- Guides the flux of a 63 VA transformer through and around its coil. A straight yoke, 84 × 14 × 36 mm, closes the path.
- All positions are from the coil's middle. The yoke's underside is 21 mm above it.
- The wound bobbin goes on from above, before the yoke. Its bore is 28.4 × 36.6 mm at the narrowest, and it is 55.2 mm wide and 41.4 mm high outside.
- 805 turns take 230 V at 50 Hz.
- This part and the yoke may together turn 8 W into heat, in air of 40 °C.
- Three screws pass from front to back, 28 mm below the middle: an M4 earth bolt at the centre, with metal at both ends, and a 4.2 mm screw 35 mm to each side, ending in plastic.
- A bracket takes the sides between faces 84.2 mm apart, and is plug-welded to them.
- We need 20,000 a year.

Alternating flux would drive large eddy currents in solid steel, so the part is a stack of 0.5 mm electrical steel sheets, stamped and interlocked in the die.

- **Centre leg, 28 × 36 mm.** With 96% steel, the flux density is 230 / (4.44 × 50 × 805 × 0.000968) = 1.33 T. The bore leaves 0.6 mm in the stack's thickness, enough for one sheet too many.
- **Outer legs and back, 14 mm.** The flux splits in two beyond the centre leg, so half its width is enough.
- **Windows, 14 × 42 mm.** They clear the bobbin by 0.4 mm at each side and 0.6 mm in height. Two sheets stamped tip to tip have windows 84 mm long between them, and the pieces that fall out are the yoke's sheets.
- **Heat.** M400-50A loses at most 4 W/kg at 1.5 T, so 1.2 kg of core stays below 5 W.
- **Holes, 4.5 mm.** The earth bolt's lies under the centre leg, where the flux parts and none passes round the bolt.

The part in build123d (millimetres):

```python
"""E stack."""

from build123d import *

UNIT = 14
STACK = 36
CORE_HOLE = 4.5
CORE_HOLE_X, CORE_HOLE_Z = 2.5 * UNIT, 2 * UNIT

with BuildPart() as stack:
    with BuildSketch(Plane.XZ):
        with Locations((0, -UNIT / 2)):
            Rectangle(6 * UNIT, 4 * UNIT)
        with GridLocations(3 * UNIT, 0, 2, 1):
            Rectangle(UNIT, 3 * UNIT, mode=Mode.SUBTRACT)
        with Locations((0, -CORE_HOLE_Z)), GridLocations(CORE_HOLE_X, 0, 3, 1):
            Circle(CORE_HOLE / 2, mode=Mode.SUBTRACT)
    extrude(amount=STACK / 2, both=True)

result = stack.part
```
